A camera sits on this part, which tilts between two arms. Origin is where the tilt and pan axes cross; x right, y rearward, z up, in mm.

1. Camera face at z = 20. The 1/4-20 camera screw needs five places: the centre, and 16 from it in front, behind, left and right.
2. Right: a 30 mm hub with its face at x = 51.7. It has a 10 mm spigot 1.2 long, an M6 thread for a countersunk screw, and a 3 mm dowel 7.7 below and 6.4 forward of the axis. The dowel's radius may vary by 0.15. The hub must sit square to the pivot line.
3. Left: a 10 mm bush, pressed in, its flange seat at x = −54.9.
4. The arms' inner faces are at x = ±57.
5. A cable clip, y −18.7 to −8.7, rises to z = −35.8 and must be cleared at 83° of tilt.
6. Load: a 1 kg camera and a 40 N push down.

A channel bent from one sheet gives the camera face and both pivot cheeks. In 4 mm 5052-H32, 50 N at mid-span gives 50 × 107 / 4 = 1340 N·mm. Across the row of three holes that is about 9 MPa.

Bending leaves the cheeks slightly off square, so the pivots are made afterwards. Both holes are reamed in line. A 31 mm spot face, 0.3 mm deep, is then milled square to them for the hub.

The 10 mm bore centres the hub's spigot, and its countersink takes the M6 head from inside. The dowel sits in a slot 3.02 mm wide that points at the axis. It fixes the angle closely, yet allows for error in the dowel's radius.

The plate is 78 mm deep front to back. At 83° its underside clears the cable clip by nearly 2 mm, which a 6 mm plate would use up. The cheeks' lower corners have 18 mm radii. The camera holes are 6.6 mm.

CAD program (CadQuery, mm):

```python
"""Platform. z = 0 lies 120 below the brief's origin, so the tilt axis is at z = 120."""

import math
import cadquery as cq

TILT_Z = 120
DOWEL_D = 3
LEAD_IN = 0.4
CLOSE_FIT = 0.02
PLATE_EDGE = 0.6  # tumbled edge
YOKE_T = 6
ARM_X = 57  # inner face of both arms
PLATFORM_T, PLATFORM_BEND_R, PLATFORM_W, PLATFORM_TOP = 4, 4, 78, 140
PLATFORM_LEFT, PLATFORM_RIGHT = -54.9, 52
CHEEK_LOW, CHEEK_R, CHEEK_IN = 106, 18, PLATFORM_RIGHT - PLATFORM_T
CAMERA_HOLE, CAMERA_PITCH = 6.6, 16  # for a 1/4-20 UNC camera screw
HUB_SCREW_SINK = 12.2
HUB_SPIGOT_D = 10
HUB_SEAT_D, HUB_SEAT_DEPTH = 31, 0.3  # spot face under the hub, square to the line of both pivot holes and masked
HUB_DOWEL_R = 10
HUB_DOWEL_ANGLE = 50
HUB_SLOT_W, HUB_SLOT_PLAY = DOWEL_D + CLOSE_FIT, 0.3  # the dowel's slot in the cheek: close across, free toward the spigot
BUSH_OD = 10
TILT_UNIT_X = ARM_X + YOKE_T
HUB_FACE = PLATFORM_RIGHT - HUB_SEAT_DEPTH - TILT_UNIT_X
TILT_UNIT = cq.Plane(origin=(TILT_UNIT_X, 0, TILT_Z), xDir=(0, 0, 1), normal=(1, 0, 0))


def polar(radius, degrees):
    return radius * math.cos(math.radians(degrees)), radius * math.sin(math.radians(degrees))


CAMERA_HOLES = [(0, 0), *(polar(CAMERA_PITCH, 90 * k) for k in range(4))]
HUB_DOWEL = polar(HUB_DOWEL_R, 90 + HUB_DOWEL_ANGLE)


width, height = PLATFORM_RIGHT - PLATFORM_LEFT, PLATFORM_TOP - CHEEK_LOW
base = cq.Workplane("XY", origin=((PLATFORM_LEFT + PLATFORM_RIGHT) / 2, 0, CHEEK_LOW))
inside = (
    base.box(width - 2 * PLATFORM_T, 2 * PLATFORM_W, height - PLATFORM_T, centered=(True, True, False))
    .edges(">Z and |Y")
    .fillet(PLATFORM_BEND_R)
)
platform = (
    base.box(width, PLATFORM_W, height, centered=(True, True, False))
    .edges(">Z and |Y")
    .fillet(PLATFORM_BEND_R + PLATFORM_T)
    .cut(inside)
    .edges("<Z and |X")
    .fillet(CHEEK_R)
)

# every edge but the tangent lines of the bends and the cheek corners
platform = platform.edges("(<Z or (not |Y)) and (not |X)").fillet(PLATE_EDGE)

platform = (
    platform.copyWorkplane(cq.Workplane("XY", origin=(0, 0, PLATFORM_TOP)))
    .pushPoints(CAMERA_HOLES)
    .hole(CAMERA_HOLE, PLATFORM_T)
)
platform = platform.copyWorkplane(cq.Workplane("ZY", origin=(CHEEK_IN, 0, TILT_Z))).cskHole(
    HUB_SPIGOT_D, HUB_SCREW_SINK, 90, PLATFORM_T
)

hub_face = cq.Workplane(TILT_UNIT).workplane(offset=HUB_FACE)
platform = platform.copyWorkplane(hub_face).circle(HUB_SEAT_D / 2).cutBlind(HUB_SEAT_DEPTH)

# the slot points at the tilt axis
platform = (
    platform.copyWorkplane(hub_face)
    .pushPoints([HUB_DOWEL])
    .slot2D(HUB_SLOT_PLAY + HUB_SLOT_W, HUB_SLOT_W, 90 + HUB_DOWEL_ANGLE)
    .cutBlind(-PLATFORM_T)
)
slot = hub_face.plane.toWorldCoords(HUB_DOWEL)
reach = cq.Vector(0.1, HUB_SLOT_W, HUB_SLOT_W)
platform = platform.edges(
    cq.selectors.BoxSelector((slot - reach).toTuple(), (slot + reach).toTuple())
).chamfer(LEAD_IN)

platform = platform.copyWorkplane(cq.Workplane("ZY", origin=(PLATFORM_LEFT, 0, TILT_Z))).hole(BUSH_OD, PLATFORM_T)

result = platform
```
